The suction fan of a window cleaning robot stands upright in the body. The hood is the upper half of its housing: it carries the motor and leads the air out round it.

Heights are from the joint with the lower half, z = 0, mm:
- Lower half: bore 66.8, flange on top; four 2.9 mm screws at (±33, ±23) go through both halves.
- Motor: base 30 across at z = 3.3, held by three M2 screws from below on a radius of 11, with a boss 8 across below the base. Its can is 27 across and its shaft ends at z = 18.9.
- Impeller below: 61 across, its highest point at z = −0.4.
- The shell's inside is at z = 21.
- Three motor wires, 1.4 thick, leave sideways just above the joint.
- The motor takes 60 W at 25,000 rpm and needs cooling. Air must pass through no less than 550 mm².
- 100,000 a year.

The air has to leave past the motor anyway, so it can cool it. The hood narrows to a round mouth of 22 mm radius, in which the 27 mm can stands free. The ring between them is π × (22² − 13.5²) = 950 mm², well over the 550 asked.

The motor's seat is a disc 1.8 mm thick and 31 mm across. Six upright vanes, 1.1 to 1.5 mm thick, hang it from the wall and lead the air inward. Outside a radius of 21 mm they are tall and stiff; from there in to the seat each is an arm 5.6 mm long and 1.2 mm thick. Arms only as high as the seat is thick would be too soft. Six of them in ABS (2300 MPa, I = 1.2 × 1.8³ / 12 = 0.58 mm⁴) would give at best 6 × 12 × 2300 × 0.58 / 5.6³ = 550 N/mm, on which motor and impeller, about 56 g, would swing at 500 Hz or less; 25,000 rpm is 417 Hz. So each arm stands 3 mm higher than the seat, to z = 6.3, from a radius of 15.3 mm out to the tall part of its vane. This clears the motor's base by 0.3 mm. The arms are then 4.8 mm high (I = 11 mm⁴). Even if the seat's thin edge lets their inner ends turn freely, they give 6 × 3 × 2300 × 11 / 5.6³ = 2600 N/mm in bending, and about 1600 N/mm with their shear, which is 850 Hz. If the seat itself gives as much again between arms and screws, 800 N/mm and 600 Hz remain. The seat's underside stays 1.9 mm above the impeller's highest point.

Three tongues reach into the lower half's bore with about 0.1 mm of play and centre the hood, and with it the impeller. A notch at the joint lets the wires out.

ABS moulds this in one piece without slides: one mould half reaches through the mouth to the seat and forms the raised part of the arms, which narrows upward; the other forms the vanes. Walls are 1.6 mm thick.

The model, in build123d:

```python
"""Fan hood, the right way up. Its joint with the lower half is at z = 57 here, so all heights are 57 more than in the brief."""

from math import atan, degrees, dist, radians, tan
from build123d import *

WALL, THIN = 2.0, 1.6
DRAFT, SHUT_OFF = 0.7, 3.5  # the lean of a moulded wall, and of one along which the mould's halves shut on each other
ROOT_R = 0.8  # in the corners where loaded walls meet
CLEAR = 3.2
BOSS = 6.2
FAN_R = 35
FAN_SPLIT_Z = 57
HOOD_TOP_Z = 72
HOOD_MOUTH_R = 22
FAN_LUGS = [(x, y) for x in (33, -33) for y in (23, -23)]
FAN_SEAT_Z = 60.3
VANES = 6
FAN_CAN_D = 27
FAN_SCREW_R = 11


def turned(*corners):
    """A solid of revolution about z through (radius, z) corners; a third size rounds a corner."""
    section = Face(Wire.make_polygon([(r, 0, z) for r, z, *_ in corners]))
    for r, z, rounding in (corner for corner in corners if len(corner) == 3):
        section = section.fillet_2d(rounding, [section.vertices().sort_by_distance((r, 0, z))[0]])
    return Solid.revolve(section, 360, Axis.Z)


def pin(at, z0, z1, d):
    return Solid.make_cylinder(d / 2, abs(z1 - z0), Plane((at[0], at[1], min(z0, z1))))


def fin(corners, root, t, draft=DRAFT):
    """A radial rib along x through (radius, z) corners, t thick at height root and drafted away from it."""
    side = Solid.extrude(Face(Wire.make_polygon([(r, -t, z) for r, z in corners])), (0, 2 * t, 0))
    heights = sorted({root, min(z for _, z in corners), max(z for _, z in corners)})
    flank = [(t / 2 - tan(radians(draft)) * abs(z - root), z) for z in heights]
    flank = [(flank[0][0], heights[0] - 0.5), *flank, (flank[-1][0], heights[-1] + 0.5)]
    return side & Solid.extrude(Face(Wire.make_polygon([(0, y, z) for y, z in flank] + [(0, -y, z) for y, z in flank[::-1]])), (100, 0, 0))


def fan_flange():
    with BuildSketch() as flange:
        Circle(FAN_R + 0.8)
        for x, y in FAN_LUGS[:2]:
            SlotCenterToCenter(2 * dist((0, 0), (x, y)), BOSS + 1.6, rotation=degrees(atan(y / x)))
        with Locations(*FAN_LUGS):
            Circle(CLEAR / 2, mode=Mode.SUBTRACT)
    return flange.sketch


FAN_SCREWS = [Vector(FAN_SCREW_R, 0).rotate(Axis.Z, 30 + 120 * k) for k in range(3)]
FAN_WIRE_Z, FAN_WIRE_TURN = FAN_SPLIT_Z + 3.4, 76


def wire_notch():
    return Rot(0, 0, FAN_WIRE_TURN) * fin([(FAN_R - 4, FAN_SPLIT_Z), (FAN_R + 4, FAN_SPLIT_Z), (FAN_R + 4, FAN_WIRE_Z + 1.4), (FAN_R - 4, FAN_WIRE_Z + 1.4)], FAN_SPLIT_Z, 6.2, SHUT_OFF)


r, mouth, seat = FAN_R, HOOD_MOUTH_R, FAN_SEAT_Z - 1.8
outside = [(r + 0.7, FAN_SPLIT_Z), (r + 0.7, FAN_SPLIT_Z + WALL), (r - 0.05, FAN_SPLIT_Z + WALL, 0.5), (r - 0.2, 62.5, ROOT_R + THIN), (mouth + 5, HOOD_TOP_Z - 1), (mouth + 3, HOOD_TOP_Z)]
inside = [(mouth, HOOD_TOP_Z), (mouth, HOOD_TOP_Z - THIN), (mouth + 2.6, HOOD_TOP_Z - THIN, 2 * ROOT_R), (mouth + 4.1, HOOD_TOP_Z - 2.4, 2 * ROOT_R), (r - THIN - 0.1, 61.9, 2 * ROOT_R), (r - THIN, FAN_SPLIT_Z)]
with BuildPart() as hood:
    extrude(Pos(0, 0, FAN_SPLIT_Z) * fan_flange(), WALL)
    add(pin((0, 0), FAN_SPLIT_Z, FAN_SPLIT_Z + WALL, 2 * r - 2), mode=Mode.SUBTRACT)
    add(turned(*outside, *inside))
    # The motor's seat hangs on vanes that lead the air inward
    add(pin((0, 0), seat, FAN_SEAT_Z, FAN_CAN_D + 4))
    with PolarLocations(0, VANES):
        add(fin([(14, seat), (r - 1, seat), (r - 1, 62), (mouth + 4.4, HOOD_TOP_Z - 1.7), (mouth - 0.1, HOOD_TOP_Z - 1), (mouth - 0.9, FAN_SEAT_Z), (14, FAN_SEAT_Z)], HOOD_TOP_Z, 1.5))
        # Their inner arms stand 3 higher than the seat, beside the motor's base; moulded through the mouth, this part narrows upward
        add(fin([(15.3, FAN_SEAT_Z), (mouth, FAN_SEAT_Z), (mouth, FAN_SEAT_Z + 3), (15.4, FAN_SEAT_Z + 3)], FAN_SEAT_Z, 1.2))
    add([pin((0, 0), seat, FAN_SEAT_Z, 8.1), *[pin(tuple(at), seat, FAN_SEAT_Z, 2.3) for at in FAN_SCREWS]], mode=Mode.SUBTRACT)
    # A notch for the motor's wires, and three tongues that centre the hood in the lower half
    add(wire_notch(), mode=Mode.SUBTRACT)
    with PolarLocations(0, 3):
        add(fin([(r - THIN - 1.4, FAN_SPLIT_Z - 1.2), (r - THIN - 0.5, FAN_SPLIT_Z - 1.6), (r - THIN - 0.1, FAN_SPLIT_Z - 1), (r - THIN - 0.05, seat + 1), (r - THIN - 1.4, seat + 1)], HOOD_TOP_Z, 1.5))

result = hood.part
```
